This part covers a micro servo's gears, guides its output and mounts it. Datum: centre of the servo's base, x toward the output, z up, mm.

- Middle case below: seam at z 11.9, outline 20.45 x 10.55. Its locating lip, 18.25 x 8.35 and notched round the screws, stands up inside this part to z 12.5.
- Frame: face at z 12.3, 2 mm screws at x ±13. Overall width at most 12.
- Output bush, 6.0 outside, 1.5 long, with a 0.3 bevel on top: x 4.8, from z 17.8. Up to 50 N sideways at stall. A 3.9 shaft passes out through the top.
- Gear pin, 1.0 diameter, x -0.3, ends at z 19.25; 26 N sideways.
- Wheels: 8.76 diameter at x -0.3, z 12.05 to 12.55; 8.16 at x -0.3, z 13.85 to 14.85; 8.46 at x 4.8, up to z 17.65. A 2.91 pinion on the pin reaches z 17.70; the motor's, also 2.91, at x -5.55, reaches z 13.2.
- Four 1.0 thread-forming screws from below at x ±8.95, y ±4.0, tips at z 14.8.
- Label 5.3 x 9.0 x 0.1 on top.

Yearly need: 200,000.

The bush and pin loads decide the inside, and the wheels decide the walls. It is an ABS injection moulding that parts at the rim and steps up under the tabs.

Only the output gears need full height. The roof is therefore a deck at z 17.3, with a two-lobed tower up to z 20.0. From z 17.85 the tower is solid round the bush and across to the pin. The bush is pressed 0.04 mm into a 5.96 mm seat and stops on a cone that matches its bevel. The pin bears over 1.2 mm: 26 / (1.0 × 1.2) = 22 MPa.

The 1.05 mm walls would foul the 8.76 and 8.46 mm wheels, so round pockets thin them to 0.75 mm beside the lower wheel and about 0.87 mm beside the upper one.

The tabs are 1.7 mm thick and 8.8 mm wide, with 0.4 mm root fillets. Their holes are 2.2 mm, since 2.0 mm would leave a 2 mm screw no play, and no room for error in the 26 mm pitch. Between each hole and the tab's end stands 14.65 - 13 - 1.1 = 0.55 mm of plastic. The four case screws enter pilot holes of 0.8 mm, 3.6 mm deep, by 2.9 mm. The label lies in a 0.1 mm recess.

The model, in FreeCAD:

```python
"""Top case."""

import math
import FreeCAD as App
import Part
from FreeCAD import Vector

length, width, corner_r = 20.6, 10.7, 0.5       # at the lower seam
lower_seam, upper_seam, deck_z = 3.3, 11.9, 17.3
wall = 1.05
roof_t = 1.1
draft_angle = 0.5
edge_r, seam_break = 0.15, 0.05
waist = (upper_seam - lower_seam) * math.tan(math.radians(draft_angle))   # the middle case narrows by this a side
inner_r = 0.15
output_x = 4.8
spacing = 5.1
pin_x = output_x - spacing
tab_span, tab_w, tab_t, tab_z, tab_r, tab_root_r = 29.3, 8.8, 1.7, 12.3, 0.7, 0.4
mount_pitch, mount_d = 26.0, 2.2                # close clearance for M2 or 2 mm wood screws
tower_z, big_lobe_r, small_lobe_r, small_lobe_x, lobe_blend_r = 20.0, 5.2, 2.6, -1.1, 0.8
ring_d, ring_h, ring_bore = 5.4, 0.25, 4.1
dimple_x, dimple_d, dimple_depth, pip_d, pip_h = 0.45, 1.9, 0.35, 0.7, 0.15
label_x, label_l, label_w, label_r, label_t, label_play = -7.1, 5.3, 9.0, 0.8, 0.1, 0.1
screw_inset = 1.35
pilot_boss_r = 1.4
screw_pitch = 0.35
screw_clear_d, screw_pilot_d, screw_pilot_depth = 1.15, 0.8, 3.6
screw_x, screw_y = length / 2 - screw_inset, width / 2 - screw_inset
screw_places = [(x, y) for x in (-screw_x, screw_x) for y in (-screw_y, screw_y)]
spline_top = 23.4


class Gear:
    def __init__(self, teeth, face, shift, addendum):
        self.teeth = teeth
        self.face = face
        self.shift = shift
        self.addendum = addendum

    @property
    def tip_d(self):
        return module * (self.teeth + 2 * (self.addendum + self.shift))


module = 0.3
pinion_form, wheel_form = {"shift": 0.5, "addendum": 0.85}, {"shift": -0.5, "addendum": 1.1}
bottom_wheel = Gear(28, 0.5, **wheel_form)
bottom_pinion = Gear(7, 1.8, **pinion_form)
centre_pinion = Gear(8, 2.25, **pinion_form)
top_pinion, output_wheel = Gear(7, 3.85, **pinion_form), Gear(27, 2.5, **wheel_form)
tooth_break = 0.1
end_float = 0.15
tip_room = 0.15
bottom_z = 12.05
centre_z = 12.9
top_z = bottom_z + bottom_pinion.face
output_z = centre_z + centre_pinion.face
boss_z = top_z + top_pinion.face + end_float
pin_d, pin_l, pin_z, pin_boss_r, pin_end_play = 1.0, 10.0, 9.25, 1.2, 0.1
seat_play = 0.01
case_press = 0.04
output_bush_d, output_bush_length, output_bush_lead_in = 6.0, 1.5, 0.3
output_bush_z = output_z + output_wheel.face + end_float


def edges_at(shape, z):
    return [e for e in shape.Edges if abs(e.CenterOfMass.z - z) < 0.001]


def on_circle(centre, r, angle):
    a = math.radians(angle)
    return centre + Vector(r * math.cos(a), r * math.sin(a), 0)


def outline(plan, z, inset=0.0):
    """The wire of a plan, given as arcs (x, y, radius, start, end) that straight lines join.

    The arcs run anticlockwise round outer corners and clockwise round inner ones.
    """
    arcs = [(Vector(x, y, z), r + math.copysign(inset, start - end), start, end) for x, y, r, start, end in plan]
    centre, r, start, end = arcs[-1]
    here = on_circle(centre, r, end)
    edges = []
    for centre, r, start, end in arcs:
        there = on_circle(centre, r, start)
        if here.distanceToPoint(there) > 0.001:
            edges.append(Part.makeLine(here, there))
        edges.append(Part.makeCircle(r, centre, Vector(0, 0, 1), min(start, end), max(start, end)))
        here = on_circle(centre, r, end)
    return Part.Wire(edges)


def drafted(plan, z, amount, end_r=0.0):
    """The plan extruded up, narrowing as it goes, and rounded at its far end."""
    inset = amount * math.tan(math.radians(draft_angle))
    prism = Part.makeLoft([outline(plan, z), outline(plan, z + amount, inset)], True, True)
    if end_r:
        prism = prism.makeFillet(end_r, edges_at(prism, z + amount))
    return prism


def rounded_rectangle(x, l, w, r):
    dx, dy = l / 2 - r, w / 2 - r
    return [(x + dx, dy, r, 0, 90), (x - dx, dy, r, 90, 180), (x - dx, -dy, r, 180, 270), (x + dx, -dy, r, 270, 360)]


def case_outline(inset=0.0):
    return rounded_rectangle(0, length - 2 * inset, width - 2 * inset, corner_r)


def room_outline(inset, boss_r):
    """The inside of the case in plan, with a screw boss in each corner."""
    plan = []
    for turn, l, w in ((0, length, width), (90, width, length), (180, length, width), (270, width, length)):
        boss_x, boss_y = l / 2 - screw_inset, w / 2 - screw_inset
        corner = (
            (l / 2 - inset - inner_r, boss_y - boss_r - inner_r, inner_r, 0, 90),
            (boss_x, boss_y, boss_r, 270, 180),
            (boss_x - boss_r - inner_r, w / 2 - inset - inner_r, inner_r, 0, 90),
        )
        for x, y, r, start, end in corner:
            centre = App.Rotation(Vector(0, 0, 1), turn).multVec(Vector(x, y, 0))
            plan.append((centre.x, centre.y, r, start + turn, end + turn))
    return plan


def tower_outline(big_r, small_r):
    blend_y = small_r + lobe_blend_r
    blend_dx = math.sqrt((big_r + lobe_blend_r) ** 2 - blend_y ** 2)
    blend_x = output_x - blend_dx
    a = math.degrees(math.atan2(blend_y, -blend_dx))
    return [
        (output_x, 0, big_r, -a, a),
        (blend_x, blend_y, lobe_blend_r, a + 180, 270),
        (small_lobe_x, 0, small_r, 90, 270),
        (blend_x, -blend_y, lobe_blend_r, 90, 180 - a),
    ]


def make_tab():
    """One mounting tab, filleted all round its root, which lies in the end wall."""
    root_x = length / 2 - waist - 0.04
    tab_l = tab_span / 2 - screw_x
    tab = drafted(rounded_rectangle(tab_span / 2 - tab_l / 2, tab_l, tab_w, tab_r), tab_z, tab_t, edge_r)
    root = Part.makeBox(length, 2 * width, 4 * tab_t, Vector(root_x - length, -width, tab_z - 2 * tab_t))
    tab = tab.fuse(root).removeSplitter()
    root_edges = [
        e for e in tab.Edges
        if abs(e.CenterOfMass.x - root_x) < 0.001
        and abs(e.CenterOfMass.y) < width / 2
        and abs(e.CenterOfMass.z - tab_z - tab_t / 2) < tab_t
    ]
    tab = tab.makeFillet(tab_root_r, root_edges)
    tab = tab.common(Part.makeBox(length, 2 * width, 4 * tab_t, Vector(root_x + 0.005, -width, tab_z - 2 * tab_t)))
    return tab.cut(Part.makeCylinder(mount_d / 2, tab_t, Vector(mount_pitch / 2, 0, tab_z)))


def make_tower():
    """The two lobes with the blend round their foot, which runs out in the case's sides."""
    foot_z, foot = deck_z - 2 * edge_r, edge_r + seam_break
    tower = drafted(tower_outline(big_lobe_r, small_lobe_r), foot_z, tower_z - foot_z, edge_r)
    tower = tower.fuse(drafted(tower_outline(big_lobe_r + foot, small_lobe_r + foot), foot_z, deck_z - foot_z))
    tower = tower.removeSplitter()
    ledge = [f for f in tower.Faces if abs(f.CenterOfMass.z - deck_z) < 0.001][0]
    inner_wire = min(ledge.Wires, key=lambda w: w.BoundBox.DiagonalLength)
    tower = tower.makeFillet(edge_r, inner_wire.Edges)
    return tower.common(drafted(case_outline(waist + 0.01), upper_seam, tower_z + ring_h - upper_seam))


ceiling_z, roof_z = deck_z - label_t - roof_t, tower_z - roof_t
shoulder_z = output_bush_z + output_bush_length - output_bush_lead_in
seat_r, socket_r = (output_bush_d - case_press) / 2, (pin_d + seat_play) / 2
tab = make_tab()
case = drafted(case_outline(waist), upper_seam, deck_z - upper_seam, edge_r)
case = case.makeChamfer(seam_break, edges_at(case, upper_seam))
case = case.fuse(tab).fuse(tab.mirror(Vector(0, 0, 0), Vector(1, 0, 0))).removeSplitter()

# Two-lobed tower, with the ring round the shaft and the dimple
case = case.fuse(make_tower()).removeSplitter()
ring = Part.makeCylinder(ring_d / 2, ring_h, Vector(output_x, 0, tower_z))
ring = ring.makeFillet(edge_r, edges_at(ring, tower_z + ring_h))
case = case.fuse(ring).removeSplitter()
dimple_z = tower_z - dimple_depth
dimple = Part.makeCone(dimple_d / 2 - edge_r, dimple_d / 2, dimple_depth, Vector(dimple_x, 0, dimple_z))
dimple = dimple.makeFillet(2 * edge_r, edges_at(dimple, dimple_z))
case = case.cut(dimple)
case = case.fuse(Part.makeCone(pip_d / 2, pip_d / 2 - pip_h, pip_h, Vector(dimple_x, 0, dimple_z)))
label = rounded_rectangle(label_x, label_l + 2 * label_play, label_w + 2 * label_play, label_r + label_play)
case = case.cut(Part.Face(outline(label, deck_z)).extrude(Vector(0, 0, -label_t)))

# Gear room
case = case.cut(drafted(room_outline(waist + wall, pilot_boss_r), upper_seam, ceiling_z - upper_seam, inner_r))
case = case.cut(drafted(tower_outline(big_lobe_r - wall, small_lobe_r - wall), ceiling_z, roof_z - ceiling_z, inner_r))

# The bush's seat and the bridge that holds the pin are joined fully to the tower's wall
bridge_w = 2 * small_lobe_r - wall
seat = Part.makeCylinder(big_lobe_r - wall / 2, roof_z - boss_z, Vector(output_x, 0, boss_z))
bridge = Part.makeBox(spacing, bridge_w, roof_z - boss_z, Vector(pin_x - pin_boss_r, -bridge_w / 2, boss_z))
case = case.fuse(seat.fuse(bridge).removeSplitter()).removeSplitter()

# The walls are hollowed round the wheels
for x, gear, end_z in ((pin_x, bottom_wheel, bottom_z + bottom_wheel.face + 2 * end_float), (output_x, output_wheel, boss_z)):
    r, h = gear.tip_d / 2 + tip_room, end_z - upper_seam
    hollow = Part.makeCone(r, r - h * math.tan(math.radians(draft_angle)), h, Vector(x, 0, upper_seam))
    case = case.cut(hollow.makeFillet(inner_r, edges_at(hollow, end_z)))

# Bush seat, whose conical shoulder takes the bush's lead-in, and pin socket
holes = [
    Part.makeCylinder(seat_r, shoulder_z - boss_z, Vector(output_x, 0, boss_z)),
    Part.makeCone(seat_r + tooth_break, seat_r, 2 * edge_r, Vector(output_x, 0, boss_z)),
    Part.makeCone(seat_r, ring_bore / 2, seat_r - ring_bore / 2, Vector(output_x, 0, shoulder_z)),
    Part.makeCylinder(ring_bore / 2, spline_top - shoulder_z, Vector(output_x, 0, shoulder_z)),
    Part.makeCylinder(socket_r, pin_z + pin_l + pin_end_play - boss_z, Vector(pin_x, 0, boss_z)),
    Part.makeCone(socket_r + tooth_break, socket_r, tooth_break, Vector(pin_x, 0, boss_z)),
]
for x, y in screw_places:
    holes.append(Part.makeCylinder(screw_pilot_d / 2, screw_pilot_depth, Vector(x, y, upper_seam)))
    holes.append(Part.makeCone(screw_clear_d / 2, screw_pilot_d / 2, screw_pitch, Vector(x, y, upper_seam)))
for hole in holes:
    case = case.cut(hole)

result = case.removeSplitter()
Part.show(result)
```
